This housing encloses the blades of a bench vacuum pump and joins it to the spectrometer's ISO-K63 flange (ISO 1609), held by claws.

Heights count from the base's flat top, 91 mm across. Its spigot, 69.96 mm across and 5.7 mm high, carries an O-ring of 2 mm cord in a groove 67 mm across. Eight M3 screws, grade 12.9, come up through the base on a 77 mm circle and stand 7 mm proud.

Stacked rings, 69.92 mm across, reach up to 76.5 mm and need centring. A wave spring on them, 69.4 x 65.4 mm, gives its 180 N when 1.6 mm high. Above it a screen, 5.4 mm high, is pushed by hand into a 69 mm bore. The flange face is at 90 mm.

Inside is high vacuum, baked at 100 °C. A seized rotor can put 770 N m through the housing, and nothing may escape. We need 3,000 a year.

The rings, the spigot and the flange share one axis, so this is a turned part, from thick aluminium 6061-T6 tube. The 70 mm bore and the joint face are cut in one chucking, so the rings stand square to the base.

The bore's mouth opens to 71.2 mm, wider than the 71 mm O-ring, which then enters without being nipped. In the bore the cord has (70 - 67)/2 = 1.5 mm, a squeeze of 25%.

A 65 mm shoulder from 78.1 to 79.5 mm holds the spring down and carries the screen on top.

The skirt is 91 mm wide to take eight threads, 8 mm deep. The screws shear at 8 x 5.03 mm² x 730 MPa x 38.5 mm = 1,130 N m. Above, a 75 mm neck leaves 36 mm of straight length for the claws, which hook into a groove turned behind the flange. Its 2.5 mm wall bears 770 N m / (2 x 4,128 mm² x 2.5 mm) = 37 MPa in shear. Containment still has to be tested.

CAD program (FreeCAD, mm):

```python
"""Casing. Its z = 0 is the base's flat top; the height constants count from the base's underside, 55 mm lower."""

import math
import FreeCAD as App
import Part
from FreeCAD import Vector

M3_D, M3_PITCH = 3, 0.5
EDGE = 0.3


def section(*corners, foot=0):
    """Half section of a round piece from corners (diameter, height[, chamfer]): out, up the outside, down the inside."""
    spots = [Vector(d / 2, 0, z - foot) for d, z, *_ in corners]
    points = []
    for k, (spot, corner) in enumerate(zip(spots, corners)):
        neighbours = spots[k - 1], spots[(k + 1) % len(spots)]
        points += [spot + (n - spot).normalize() * corner[2] for n in neighbours] if any(corner[2:]) else [spot]
    return points


STACK_D = 70
WAVE_ROOM = 1.6
BRIDGE_TOP = 131.5
BODY_D = 91
BASE_H = 55
BOLT_CIRCLE = 77
BOLTS = 8
BOLT_DEPTH, BOLT_DRILLED = 8, 9.5
HEIGHT, SKIRT_TOP, NECK_Z, NECK_D = 145, 83, 97, 75
FLANGE_D, FLANGE_Z, RECESS_D, RECESS_Z = 95, HEIGHT - 12, 70, HEIGHT - 4.5
RIM_GROOVE_R, RIM_GROOVE_Z = 1.5, HEIGHT - 5.5
CLAW_D, CLAW_BORE, CLAW_DEPTH, CLAW_R = 90, 80, 2, 1.5
THROAT_D, THROAT_Z = 65, BRIDGE_TOP + WAVE_ROOM
SCREEN_SEAT_D = 69
SCREEN_Z = 134.5
SCREEN_H = 5.4
CASING = section(
    (STACK_D + 1.2, BASE_H), (BODY_D, BASE_H, EDGE), (BODY_D, SKIRT_TOP), (NECK_D, NECK_Z), (NECK_D, FLANGE_Z),
    (FLANGE_D, FLANGE_Z, EDGE), (FLANGE_D, HEIGHT, EDGE), (RECESS_D, HEIGHT, EDGE), (RECESS_D, RECESS_Z),
    (SCREEN_SEAT_D, SCREEN_Z + SCREEN_H), (SCREEN_SEAT_D, SCREEN_Z), (THROAT_D, SCREEN_Z), (THROAT_D, THROAT_Z),
    (STACK_D, THROAT_Z), (STACK_D, BASE_H + 1.4), foot=BASE_H)
BOLT_ANGLES = [math.radians((k + 0.5) * 360 / BOLTS) for k in range(BOLTS)]
BOLT_SPOTS = [Vector(math.cos(a), math.sin(a), 0) * (BOLT_CIRCLE / 2) for a in BOLT_ANGLES]


def ring(d, bore, height, z=0):
    base = Vector(0, 0, z)
    return Part.makeCylinder(d / 2, height, base).cut(Part.makeCylinder(bore / 2, height, base))


def turned(half_section):
    """A half section revolved about z."""
    face = Part.Face(Part.makePolygon(half_section + half_section[:1]))
    return face.revolve(Vector(0, 0, 0), Vector(0, 0, 1), 360)


def tapped(d, pitch, depth, drilled, spot):
    """The room of a blind tapped hole going up from spot."""
    thread = Part.makeCylinder(d / 2, depth, spot)
    core = Part.makeCylinder(round(d - pitch, 1) / 2, drilled, spot)
    return thread.fuse(core).removeSplitter()


casing = turned(CASING)
casing = casing.cut(ring(CLAW_D, CLAW_BORE, CLAW_DEPTH, FLANGE_Z - BASE_H))
floor = FLANGE_Z + CLAW_DEPTH - BASE_H
casing = casing.makeFillet(CLAW_R, [e for e in casing.Edges if abs(e.CenterOfMass.z - floor) < 0.1])
casing = casing.cut(Part.makeTorus(FLANGE_D / 2, RIM_GROOVE_R, Vector(0, 0, RIM_GROOVE_Z - BASE_H)))
for spot in BOLT_SPOTS:
    casing = casing.cut(tapped(M3_D, M3_PITCH, BOLT_DEPTH, BOLT_DRILLED, spot))

result = casing
Part.show(result)
```
